- Upright middle plate of a crane-type runway beam, in the bay between the middle and last columns.
- Datum: middle column's centre, beam underside. The bay starts at 0, where it is welded to the next bay, and ends at 3,698 mm against an end plate. The last column stands at 3,610 mm.
- Below it lies a flange 200 mm wide with its top at 16 mm; above it, one 200 mm wide and 14 mm thick with its underside at 186 mm.
- A rail 40 mm wide and 25 mm high lies on the upper flange, its centre 40 mm to one side of the beam's middle.
- Two wheels 340 mm apart press on the rail with 2.5 kN each. A third presses on the lower flange with 2 kN, 78 mm to the other side of the middle, and comes as far as 950 mm.
- Dry indoor hall; 40 a year.

The flanges and end joints fix the outline at 3,698 x 170 mm, so thickness is the real choice. Shear hardly matters: 5 kN over 170 x 8 mm is under 4 MPa. The offset rail matters more. Each wheel twists the flange by 2.5 kN x 40 mm = 100 N m, which bends the top of the web sideways.

If the load spreads at 45 degrees through rail and flange, it reaches 78 mm of web. At 8 mm thick that gives about 120 MPa, half the yield of S235. At 5 mm it would be about 308 MPa, and the web would yield. The wheel on the lower flange spreads over about 156 mm of web and gives less, about 94 MPa.

A plain flat bar of 170 x 8 mm, sawn to length, does the job. It has no holes. It is welded between the flanges and painted with the beam.

The model, in CadQuery:

```python
"""Exit bay web."""

import cadquery as cq

COLUMN_X = (0, 4250, 7860)
H_SIZE = 200
LOWER_FLANGE_T = 16
UPPER_FLANGE_T = 14
WEB_T = 8
BEAM_END_T = 12
BEAM_OVER = H_SIZE / 2 - BEAM_END_T

BAYS = ((COLUMN_X[0] - BEAM_OVER, COLUMN_X[1]), (COLUMN_X[1], COLUMN_X[2] + BEAM_OVER))
WEB_H = H_SIZE - LOWER_FLANGE_T - UPPER_FLANGE_T


def beam_web(start, end):
    return cq.Workplane("YZ").rect(WEB_T, WEB_H).extrude(end - start)


def make_exit_bay_web():
    """Its origin lies at the middle column's centre, halfway up the web: 101 above the beam's underside."""
    return beam_web(*BAYS[1])


result = make_exit_bay_web()
```
